A walking robot's battery slides out through the right side of its torso. This door shuts that opening. Heights are from the floor's top face; fore-and-aft positions are from the middle of the torso.

- Opening: 56 mm between the front and back panels, and 119.5 up to the lid, which overhangs the door.
- The 2 mm floor has a slot 23 mm long and 4 wide with round ends, centred 8 mm toward the front. It runs from 0.15 mm outside the door's outer face inward.
- A bracket behind the door has two M3 threads, 15 mm to the front and to the rear, 98 up.
- The battery, 85 g, ends 2 mm behind the door. A foam pad stuck to the door fills that gap.
- It must open and shut without tools, several times a day.
- Quantity: one a year.

Only the pad and an 85 g pack press on this door, so 2 mm phenolic laminate, routed to shape, is enough.

There is no hinge. A tongue 14 mm wide and 3 mm long drops into the floor slot and holds the bottom edge. Two thumb screws through 3.4 mm holes hold the top. With the screws out, the door tilts outward from under the lid and lifts off. The slot's 4 mm width lets the 2 mm tongue tilt, and its length leaves play at both sides.

The door is 55.7 mm wide in the 56 mm opening. Its lower edge clears the floor by 0.15 mm and its top clears the lid by 0.3, so it doesn't bind. The two inside corners at the tongue's root have a 2 mm radius, which a router cutter leaves anyway.

CAD program (CadQuery, mm):

```python
"""Battery door. The right side, x to the rear and y up; the floor's top face is at y = 44. Its tongue drops into the floor, and two thumb screws shut it."""

import cadquery as cq

PLATE = 2
BAR = 8
M3_CLEAR = 3.4
INSIDE_CORNER = 2
TORSO_Z = 42
TORSO_D = 56  # between front and back
SHOULDER_Z = 142
NECK_Z = 156.5
TORSO_SCREW = 7
TORSO_WEB_PAIR = 30
LID_Z = NECK_Z + TORSO_SCREW
RAIL_Y, RAIL_Z = (TORSO_D - BAR) / 2, TORSO_Z + PLATE + BAR / 2
SIDE_HOLES = [(s * y, z) for s in (-1, 1) for y, z in ((TORSO_WEB_PAIR / 2, SHOULDER_Z), (RAIL_Y, RAIL_Z))]
DOOR_HOLES = [(y, z) for y, z in SIDE_HOLES if z == SHOULDER_Z]
WINDOW_PLAY = 0.3
DOOR_PLAY = 0.15
TONGUE_Y = -8
TONGUE_W = 14
TONGUE_H = 3

width, low, high = TORSO_D - WINDOW_PLAY, TORSO_Z + PLATE + DOOR_PLAY, LID_Z - WINDOW_PLAY
tongue = cq.Workplane("XY").center(TONGUE_Y, low).rect(TONGUE_W, 2 * TONGUE_H).extrude(PLATE)
inside_corners = cq.selectors.BoxSelector(
    (TONGUE_Y - TONGUE_W / 2 - 1, low - 1, 0),
    (TONGUE_Y + TONGUE_W / 2 + 1, low + 1, PLATE),
)
door = (
    cq.Workplane("XY")
    .center(0, (low + high) / 2)
    .rect(width, high - low)
    .extrude(PLATE)
    .union(tongue)
    .edges("|Z")
    .edges(inside_corners)
    .fillet(INSIDE_CORNER)
    .faces(">Z")
    .workplane(origin=(0, 0, PLATE))
    .pushPoints(DOOR_HOLES)
    .hole(M3_CLEAR)
)

result = door
```
